This is the part of a cabinet switch's handle that the hand holds. It covers a welded steel insert and must leave 25 mm to the cabinet wall for a gloved hand.

From the hub's inner face, on the shaft's axis, the wall lies 12.5 mm behind. The insert consists of:
- a steel disc, 33 mm across and 2 mm thick, at the hub's inner face;
- a tang neck, 15 x 6 mm, through the disc at 45 degrees to the arm;
- a lever 14 mm wide and 5 mm thick, centred 7.5 mm out, with a 27 mm round head. At 16 mm from the axis it turns outward by 18 degrees and ends 106 mm further on.

Closing takes up to 7.3 Nm, and the hand should need no more than 60 N. The end bears 100 N in any direction. The handle must stay within 175 mm of the axis. The insert must be held in place while the grip is made. Output is 50,000 a year, for indoor use.

I mould the grip over the steel in glass-filled polyamide, so nothing has to be fastened and the lever can't work loose.

The arm runs 154 mm past the bend, and its end lies 162 mm from the axis, within the 175 mm. The hand's middle, halfway between collar and end, lies about 123 mm from the axis, so closing takes up to 7,300/123 = 59 N. With the collar and the end 10 mm further in, the hand would pull at about 114 mm with 7,300/114 = 64 N, which is 4 N too much. The steel lever needn't be longer for this: just past it, 100 N at the end bends the plastic with 100 x 46 = 4,600 N mm, which puts about 30 N/mm2 on the rims, well under half of what the polyamide bears. The arm follows the lever's lean, which leaves at least 34 mm to the wall behind the handhold. A straight arm would leave 11 mm at its end.

The shank is 20 mm wide and 10 to 11 mm thick. Past a low collar it widens to 31 x 18 mm for the hand. Solid, that end would be far thicker than the plastic round the steel. Recesses on both faces therefore leave 1.2 mm over the lever, and deep pockets beyond it leave a 2.5 mm web between the rims.

Round holes in both faces, at 28 and 90 mm past the bend, and one in each edge are where mould pins hold the lever. The hub is 33 mm across, like the steel disc that closes its inner face.

The model, in build123d:

```python
"""Grip."""

from math import radians, tan
from build123d import *

DRAFT = 0.6
SLOPE = tan(radians(DRAFT))
PLAY = 0.15  # a side, at seats
RUN = 0.3  # at running fits
ON_FLOOR = (Align.CENTER, Align.CENTER, Align.MIN)
WALL = 2.5
TANG_T = 6
NECK_W = 15
TANG_TURN = 45
NECK_SLOT = (NECK_W + 2 * PLAY, TANG_T + 2 * PLAY)
HUB_D = 33
HUB_T = 12
FACE_T = 2
CORE_T, CORE_W, CORE_L, CORE_HEAD_D, CORE_BEND_R = 5, 14, 106, 27, 5
HANDLE_L, CORE_AT, BEND_AT, LEAN = 170, 7.5, 16, 18
ARM_L, COLLAR_AT, STEP_AT = HANDLE_L - BEND_AT, 71, 108  # the hand's middle pulls at 123 from the axis
ARM = [(-5, 20, 10), (COLLAR_AT, 20, 11), (ARM_L, 31, 18)]  # along the arm, width, thickness
CROWN, BEAD_W, BEAD_H, RECESS_GAP, SKIN = 3, 2, 1.5, 6.5, 1.2
PIN_HOLES = [(28, 5), (90, 7)]  # along the arm, diameter: where the mould holds the core
EDGE_HOLE = 2.5
ARM_PLANE = Location((0, BEND_AT, CORE_AT), (LEAN, 0, 0))


def drafted(sketch, z0, z1, angle=DRAFT):
    """A sketch drawn out from z0 to z1, narrowing by the mould's draft."""
    way = (0, 0, z1 - z0)
    prisms = [Solid.extrude(face, way) for face in sketch.faces()]
    return [Pos(0, 0, z0) * prism.draft(prism.faces().sort_by(Axis.Z)[1:-1], Plane((0, 0, 0), z_dir=way), angle) for prism in prisms]


def pin(d, z0, z1, slope=SLOPE):
    """A round that is d across at z0 and narrows toward z1."""
    length = abs(z1 - z0)
    return Solid.make_cone(d / 2, d / 2 - slope * length, length, Plane((0, 0, z0), (1, 0, 0), (0, 0, z1 - z0)))


def span(x0, x1, y0, y1, mode=Mode.ADD):
    """A rectangle by its sides."""
    return Polygon((x0, y0), (x1, y0), (x1, y1), (x0, y1), align=None, mode=mode)


def make_handle_core():
    """The steel lever inside the grip."""
    with BuildPart() as core:
        with BuildSketch(Plane.YZ):
            with BuildLine():
                under = CORE_AT - CORE_T / 2
                knee = Vector(BEND_AT + CORE_T / 2 * tan(radians(LEAN / 2)), under)
                tip = (ARM_PLANE * Pos(0, CORE_L, -CORE_T / 2)).position
                FilletPolyline((0, under), knee, (tip.Y, tip.Z), radius=CORE_BEND_R + CORE_T)
                offset(amount=CORE_T, side=Side.LEFT)
            make_face()
        extrude(amount=CORE_W / 2, both=True)
        with Locations((0, 0, CORE_AT)):
            Cylinder(CORE_HEAD_D / 2, CORE_T)
            Box(*NECK_SLOT, CORE_T, rotation=(0, 0, TANG_TURN), mode=Mode.SUBTRACT)
    return core.part


def flare(inset=0):
    """The arm past its collar, seen square on, with its crowned end."""
    low, high = (ARM[1][1] / 2, COLLAR_AT), (ARM[2][1] / 2, ARM_L - CROWN)
    with BuildSketch() as plan:
        with BuildLine():
            Polyline((-high[0], high[1]), (-low[0], low[1]), low, high)
            ThreePointArc(high, (0, ARM_L), (-high[0], high[1]))
        make_face()
        fillet(plan.vertices().group_by(Axis.Y)[-1], 4)
        if inset:
            offset(amount=-inset, kind=Kind.INTERSECTION)
    return plan.sketch


def half_arm():
    """The arm on one side of the mould's parting: collar, two long recesses and a deep pocket past the core."""
    top, skin = ARM[2][2], CORE_T / 2 + SKIN
    recess_w = ARM[1][1] - 2 * WALL - 1
    with BuildSketch() as shank:
        span(-ARM[0][1] / 2, ARM[0][1] / 2, ARM[0][0], COLLAR_AT)
    with BuildSketch() as collar:
        with Locations((0, COLLAR_AT)):
            SlotOverall(ARM[1][1] + 2 * BEAD_H, BEAD_W)
    with BuildSketch() as recesses:
        add(flare(WALL))
        span(-HUB_D, HUB_D, 0, COLLAR_AT + RECESS_GAP, Mode.SUBTRACT)
        fillet(recesses.vertices().group_by(Axis.Y)[0], recess_w / 2)
        with Locations((0, COLLAR_AT / 2)):
            RectangleRounded(recess_w, COLLAR_AT - 2 * RECESS_GAP, 5)
    with BuildSketch() as pocket:
        add(flare(WALL + RUN))
        span(-HUB_D, HUB_D, 0, STEP_AT, Mode.SUBTRACT)
    with BuildPart() as arm:
        for plan, (s0, _, t0), (s1, _, t1) in zip((shank, flare()), ARM, ARM[1:]):
            with BuildPart() as length:
                add(drafted(plan, 0, top, 2))
                split(bisect_by=Plane((0, s0, t0 / 2), z_dir=(0, (t0 - t1) / 2, s1 - s0)), keep=Keep.BOTTOM)
                fillet([e for e in length.faces().sort_by(Axis.Z)[-1].edges() if abs(e.center().Y - COLLAR_AT) > 1], 1)
        add(drafted(collar, 0, ARM[1][2] / 2 + BEAD_H, 2))
        add(drafted(recesses, top / 2, skin, 1), mode=Mode.SUBTRACT)
        add(drafted(pocket, skin, WALL / 2, 1), mode=Mode.SUBTRACT)
        for along, d in PIN_HOLES:
            with Locations((0, along)):
                add(pin(d, skin, CORE_T / 2, 0.7), mode=Mode.SUBTRACT)
    return arm.part


def edge_pin(side, length):
    """A mould pin that centres the core by its edge."""
    return ARM_PLANE * Pos(0, PIN_HOLES[1][0]) * Rot(0, 90 * side, 0) * pin(EDGE_HOLE, CORE_W / 2, length, -SLOPE)


def grip_outside():
    """The grip with its steel in it. z runs along the shaft from the hub's face."""
    with BuildPart() as grip:
        Cylinder(HUB_D / 2, HUB_T, align=ON_FLOOR)
        fillet(grip.edges().sort_by(Axis.Z)[-1], 1)
        with Locations(ARM_PLANE, ARM_PLANE * Rot(0, 180, 0)):
            add(half_arm())
        add([edge_pin(side, HUB_D) for side in (-1, 1)], mode=Mode.SUBTRACT)
    return grip.part


with BuildPart() as grip:
    add(grip_outside())
    add(make_handle_core(), mode=Mode.SUBTRACT)
    Cylinder(HUB_D / 2, FACE_T, align=ON_FLOOR, mode=Mode.SUBTRACT)
    Box(*NECK_SLOT, CORE_AT + CORE_T / 2, rotation=(0, 0, TANG_TURN), align=ON_FLOOR, mode=Mode.SUBTRACT)

result = grip.part
```
